Design the push rod of an electric leg for a motion platform. It slides out of the barrel, and the drive screw reaches up inside it.

Heights count from the shoulder on which it sits on the piston. The piston has M48 x 1.5 for 20 mm below the shoulder, then a 3 mm relief and a 45 mm pilot bore, 7 mm deep. At 446 mm the shoulder of the rod's end piece sits on top. That piece has a 40.95 mm pilot 15 mm long, then a 4 mm relief and 15 mm of M40 x 1.5, and a 38 mm locking groove centred 8 mm below its shoulder.

Outside, the rod runs dry in a 50.05 mm bush and through a wiper. Parked, the bush reaches up to 417 mm and the wiper's lip to 431 mm; if the leg overruns onto its buffer, both reach up to 17 mm further. Inside, a 37.7 mm bush on the screw's tip, with two 4 mm air holes along it, slides anywhere from -15 to 384 mm, and air must get in and out as it does.

Loads are 12 kN push, 10 kN pull and 14 N m of twist. The surroundings are dusty.

A 38 mm bore for the tip bush and a 50 mm bush outside leave a wall of 6 mm, so I start from drawn C45 tube. It is turned all over, ground to 49.92 mm and hard chromed to 49.96. The chrome keeps dust from scoring it and suits wiper and dry bush, with 0.09 mm of play.

Strength isn't the issue. At the thread relief above the M48, the weakest ring, the 10 kN pull makes 20 MPa.

The lower end has the M48 thread with a 44.95 mm pilot below it. The pilot sets the rod straight, since a thread alone wouldn't. The upper end is bored the same way for the end piece: pilot first, thread behind it.

Two flats, 46 mm apart and 12 mm long, take a spanner up to 11 mm thick at the top. They start at 434 mm, which clears the parked wiper's lip by 3 mm and just keeps them out of the bush, since that reaches 417 + 17 = 434 mm on the buffer. Flats 15 mm long would start right at the parked lip and run 3 mm into the bush. The edge at their lower end is rounded by 0.5 mm, and all their edges are polished before the rod is chromed, to spare the lip. On the buffer the lip still rides over the flats and lets dust by. Shorter ones wouldn't cure that, as the lip then reaches 448 mm, past the rod's own top. An M4 set screw in one of them reaches the locking groove. A 4 mm hole, 5 mm above the shoulder, lets the bore breathe into the barrel.

The part in CadQuery (millimetres):

```python
"""Rod. Chromed tube; z = 0 is the shoulder that sits on the piston."""

import math
import cadquery as cq

LEAD_IN = 0.5  # chamfer on bores, pilots and shaft ends
LOWER_PAD_TOP = 40
TUBE = 50
TOP_Z = 828
UPPER_PAD_T = 12
FORK_H = 52
THROAT = 39
HUB_H = 18
SHIM_T = 1
CENTRE_X = 33
LOWER_RADIUS, LOWER_GAP, UPPER_RADIUS, UPPER_GAP = 730, 170, 555, 130
LOWER_Z = LOWER_PAD_TOP + FORK_H
UPPER_Z = TOP_Z - TUBE - UPPER_PAD_T - FORK_H
BOX_H = 48
COVER_T = 12
HOUSING_T = 20
HOUSING_SPIGOT_H = 23
RELIEF = 3
VENT_D = 4
BUFFER_L = 36
BUFFER_GAP = 4
BUFFER_LIP_H = 3
PISTON_L = 114
ROD_BORE, ROD_SIZE, ROD_D, ROD_FLATS, ROD_FLATS_L = 38, 50, 49.92, 46, 12  # 49.96 over the chrome
FLATS_EDGE_R = 0.5  # rounds the step below the flats, which the wiper's lip passes; it lies within their length
ROD_THREAD = 48
ROD_THREAD_L = 20
ROD_PILOT_D = 44.95
ROD_PILOT_L = 9
PLUG_THREAD = 40
PLUG_THREAD_L = 18
PLUG_PILOT_HOLE = 41
PLUG_PILOT_L = 16
PLUG_HEAD = 12
PLUG_LOCK = 4
PLUG_LOCK_IN = 8
BOX_Z = FORK_H + COVER_T
HOUSING_Z = BOX_Z + BOX_H
BARREL_Z = HOUSING_Z + HOUSING_T
REAR_BUFFER_Z = BARREL_Z + HOUSING_SPIGOT_H - BUFFER_LIP_H
PISTON_Z = REAR_BUFFER_Z + BUFFER_L + BUFFER_GAP
ROD_Z = PISTON_Z + PISTON_L


def about_centre(turn, x, y, z):
    a = math.radians(turn)
    return cq.Vector(CENTRE_X + x * math.cos(a) - y * math.sin(a), x * math.sin(a) + y * math.cos(a), z)


# the joints at the ends of one leg
lower = about_centre(240, LOWER_RADIUS, -LOWER_GAP / 2, LOWER_Z)
upper = about_centre(180, UPPER_RADIUS, UPPER_GAP / 2, UPPER_Z)
LEG_L = (upper - lower).Length
ROD_L = round(LEG_L - THROAT - HUB_H - SHIM_T - PLUG_HEAD - ROD_Z)


def step(d, low, high, lead=(0, 0)):
    """One diameter of a turned piece, with a chamfer at either end (negative in a bore)."""
    start = [(d - 2 * lead[0], low), (d, low + abs(lead[0]))] if lead[0] else [(d, low)]
    end = [(d, high - abs(lead[1])), (d - 2 * lead[1], high)] if lead[1] else [(d, high)]
    return start + end


ROD_OUTSIDE = (step(ROD_PILOT_D, -ROD_THREAD_L - ROD_PILOT_L, -ROD_THREAD_L, (LEAD_IN, 0)) + step(ROD_THREAD, -ROD_THREAD_L, -RELIEF, (1, 0))
               + step(ROD_THREAD - 2.3, -RELIEF, 0) + step(ROD_D, 0, ROD_L, (0, LEAD_IN)))
PLUG_SEAT = ROD_L - PLUG_PILOT_L - PLUG_THREAD_L - 2
ROD_INSIDE = (step(ROD_BORE, ROD_OUTSIDE[0][1], PLUG_SEAT - RELIEF, (-1, 0)) + step(PLUG_THREAD + 0.5, PLUG_SEAT - RELIEF, PLUG_SEAT)
              + step(PLUG_THREAD, PLUG_SEAT, ROD_L - PLUG_PILOT_L) + step(PLUG_PILOT_HOLE, ROD_L - PLUG_PILOT_L, ROD_L, (0, -LEAD_IN)))
ROD_VENT_H = 5


def flats(low, high):
    """What is milled away for the two spanner flats; the edge of the step below them is rounded."""
    foot, edge, inside = low + FLATS_EDGE_R, ROD_SIZE / 2, ROD_BORE / 2
    return (
        cq.Workplane("XZ")
        .moveTo(inside, foot)
        .lineTo(edge - FLATS_EDGE_R, foot)
        .tangentArcPoint((edge, low), relative=False)
        .lineTo(ROD_SIZE, low)
        .lineTo(ROD_SIZE, high)
        .lineTo(inside, high)
        .close()
        .revolve(360, (0, 0), (0, 1))
        .cut(cq.Workplane("XY").box(ROD_FLATS, 3 * ROD_SIZE, 3 * high))
    )


def cross_hole(d, z):
    """A drill through the wall on the +x side only."""
    return cq.Workplane("YZ", origin=(0, 0, z)).circle(d / 2).extrude(ROD_SIZE)


result = (
    cq.Workplane("XZ")
    .polyline([(d / 2, z) for d, z in ROD_OUTSIDE + ROD_INSIDE[::-1]])
    .close()
    .revolve(360, (0, 0), (0, 1))
    .cut(flats(ROD_L - ROD_FLATS_L, ROD_L))
    .cut(cross_hole(PLUG_LOCK, ROD_L - PLUG_LOCK_IN))
    .cut(cross_hole(VENT_D, ROD_VENT_H))
)
```
